A solenoid valve meters the diesel that a pump takes in, and in this part its hardened spool, 7.975 mm in diameter and 12 mm long, slides 1.8 mm to cover the inlets gradually. From the upper end, the solenoid's pole grips the first 5 mm in a 13.89 mm bore; at rest the spool's top lies 7 mm down and its intake groove 10.75 to 12.25 mm down; a spring seat of 8.03 mm is pressed in from 21 to 24 mm; and the housing's 14 mm bore takes the lower end from 16 mm down, where an 11.5 x 1.5 O-ring parts feed at 6 bar from metered fuel. At least 2.2 mm² must be open at rest and nothing after 1.6 mm of travel; 200,000 are needed a year.

How the inlets close decides how finely the engine can be fuelled. One large hole would close abruptly, so I use two staggered pairs of plain drilled holes. The 1.1 mm pair, 11.3 mm down, is shut after 1.1 mm of travel; the 0.6 mm pair, 11.95 mm down and turned by 90 degrees, tapers off the rest and shuts at 1.5 mm. Together they open 2.5 mm². Opposite holes also balance the side force on the spool.

The sleeve is turned from 16MnCr5 bar, drilled while soft, case hardened to 58 HRC and ground, as the spool runs on it with only 0.025 mm of play.

The outside is 13.96 mm: 0.07 mm tight in the pole, 0.04 mm loose in the housing. The O-ring groove, 11.6 mm in diameter, leaves a 1.8 mm wall and squeezes the cord by a fifth.

CAD program (OpenSCAD, mm):

```openscad
// Metering sleeve. Z runs up, and the upper end lies at Z = 2; Z = 0 is the housing's face.

$fn = 96;

PLAY = 0.04;  // play of journals and spigots
METER_HOLE = [[21.4, 2.1], [19, 14], [14, 25]];  // O-ring seat, gallery, nose seat
SPOOL_D = 8;
SPOOL_L = 12;
SPOOL_TRAVEL = 2;
PORT_D = 1.5;
PORT_AT = 4.5;
SEAT_T = 3;
METER_SPOOL_Z = -5;
METER_PORTS = [[1.1, 0.55, 0], [0.6, 1.2, 90]];  // diameter, stroke that half covers it, angle: the small pair shuts last
SLEEVE_TOP = 2;
SPOOL_ROOM = SPOOL_L + SPOOL_TRAVEL;

// A round piece from its half section: radius and height.
module turned(profile) {
    rotate_extrude() polygon(profile);
}

module groove(d, outer, z0, z1) {
    translate([0, 0, z0])
        linear_extrude(z1 - z0)
            difference() {
                circle(d = outer);
                circle(d = d);
            }
}

module cross_hole(z, d, angle = 0) {
    translate([0, 0, z])
        rotate([90, 0, angle])
            cylinder(d = d, h = 20, center = true);
}

SLEEVE_R = (METER_HOLE[2][0] - PLAY) / 2;
SLEEVE_NOSE = METER_SPOOL_Z - SPOOL_ROOM - SEAT_T;
SLEEVE_GROOVE = [11.6, -18.1, -16];
METER_EDGE = METER_SPOOL_Z - PORT_AT + PORT_D / 2;  // the spool's control edge without current
SLEEVE = [
    [SPOOL_D / 2, SLEEVE_TOP],
    [SLEEVE_R - 0.3, SLEEVE_TOP],
    [SLEEVE_R, SLEEVE_TOP - 0.6],
    [SLEEVE_R, SLEEVE_NOSE + 1],
    [SLEEVE_R - 0.4, SLEEVE_NOSE],
    [SPOOL_D / 2, SLEEVE_NOSE]
];

module sleeve() {
    difference() {
        turned(SLEEVE);
        groove(SLEEVE_GROOVE[0], 2 * SLEEVE_R + 1, SLEEVE_GROOVE[1], SLEEVE_GROOVE[2]);
        for (port = METER_PORTS)
            cross_hole(METER_EDGE - port[1], port[0], port[2]);
    }
}

sleeve();
```
